This part holds a 6204 bearing (20 × 47 × 14 mm) at one end of a conveyor's drive roller. To keep the machine narrow, the bearing sits inside the roller's hollow end.

The datum is the flat face of the fixed holder that your part bolts to. That face is 21.6 mm high and has two 6.6 mm holes, 32 mm to either side of the shaft's axis along the belt. M6 countersunk screws come through from behind and stand out 12.4 mm.

The bearing's far side lies 17 mm from the face. The turning hub round it is a cup with an 82 mm bore, whose floor is 19 mm from the face. A 25 mm sleeve on the shaft passes out through the holder.

The shaft turns and the bearing's outer ring stands still. The radial load is up to 1,800 N, along the belt. The shaft, 275 mm between bearings, may run 100 K hotter than the frame; the bearings must not be squeezed. Oil is present. 200 a year.

The hub's cup sets the outside. At 78 mm in diameter and 17 mm long, the housing clears the turning bore and floor by 2 mm each. It is turned from 6061 bar, tapped and anodised, with the bearing seat masked.

The seat is 47 H7 and 14.4 mm deep for a 14 mm bearing. The outer ring stands still under a load of fixed direction, so it may be free to slide. The hot shaft grows 275 × 12e-6 × 100 = 0.33 mm, and each end has 0.4 mm for it. Behind the ring is a shoulder with a 41 mm bore, which clears the 25 mm sleeve.

Two M6 threads, 64 mm apart, match the holder. They leave 5.5 mm of metal toward the bearing and 4 mm toward the outside. The load acts 10 mm from the holder's face and tips the housing along the line of the screws: 1,800 × 10 / 64 = 280 N, little for an M6.

The model, in CadQuery:

```python
"""Bearing housing."""

import cadquery as cq

BEARING_D = 47
BEARING_W = 14
BEARING_FLOAT = 0.4  # outside each bearing, for the hot roller's growth
SHOULDER_BORE = 41
SHOULDER_T = 3
HOUSING_D = 78
HOUSING_SCREW_R = 32
SEAT_CHAMFER = 0.5
SIDES = (1, -1)  # right, left


def turned(*outline):
    """A body of revolution about z, from the (radius, z) corners of its half section."""
    return cq.Workplane("XZ").polyline(outline).close().revolve(360, (0, 0, 0), (0, 1, 0))


def make_bearing_housing():
    """Screwed to the holder at z = 0, it reaches into the roller's end; housing seat 6204."""
    seat, top, floor = BEARING_D / 2, SHOULDER_T + BEARING_W, SHOULDER_T - BEARING_FLOAT
    return (
        turned((SHOULDER_BORE / 2, 0), (HOUSING_D / 2, 0), (HOUSING_D / 2, top - 1), (HOUSING_D / 2 - 1, top), (seat + SEAT_CHAMFER, top),
               (seat, top - SEAT_CHAMFER), (seat, floor), (SHOULDER_BORE / 2, floor))
        .faces(">Z").workplane(origin=(0, 0, top))
        .pushPoints([(e * HOUSING_SCREW_R, 0) for e in SIDES])
        .hole(6)  # M6
    )


result = make_bearing_housing()
```
